A thin fixed dial has to be held flat on the main plate of a dial indicator by two fasteners, 20,000 a year in all, that the user never sees or removes. The plate is brass, 1.8 mm thick, with 2 mm H7 through holes, and its rear face seats on the case right behind them. The dial is 0.38 mm thick and has a 2.1 mm round hole at one place and a 2.1 x 2.5 mm slot at the other; a scale ring turns 0.72 mm in front of the plate. Nothing loads the dial except vibration and handling.

There is only 0.34 mm between the dial and the turning ring, too little for an ordinary screw head. A headed pin pressed into the plate does the job, turned from brass C360 rod.

Its head is 0.2 mm thick and leaves 0.14 mm under the ring. At 3 mm across it overlaps the slot by 0.25 mm at each long end when centred.

The 2.02 mm h6 shank is 0.02 mm larger than the plate's hole and grips without glue, yet passes the dial's 2.1 mm openings freely. It is 2 mm long, so 1.62 mm sits in the plate and the end stays 0.18 mm short of the rear face. A pin standing proud there would hold the plate off the case. A small lead-in starts it straight.

CAD program (CadQuery, mm):

```python
"""Dial pin."""

import cadquery as cq

LEAD, LEAD_L = 0.07, 0.15  # lead-in at the shank's free end: off the radius, and along the shank
FIT_D = 2.02
DIAL_PIN_HEAD, DIAL_PIN_H, DIAL_PIN_L = 3, 0.2, 2

DIAL_PIN = [
    (FIT_D / 2 - LEAD, 0),
    (FIT_D / 2, LEAD_L),
    (FIT_D / 2, DIAL_PIN_L),
    (DIAL_PIN_HEAD / 2, DIAL_PIN_L),
    (DIAL_PIN_HEAD / 2, DIAL_PIN_L + DIAL_PIN_H),
]

result = (
    cq.Workplane("XZ")
    .polyline([(0, 0), *DIAL_PIN, (0, DIAL_PIN_L + DIAL_PIN_H)])
    .close()
    .revolve(360, (0, 0, 0), (0, 1, 0))
)
```
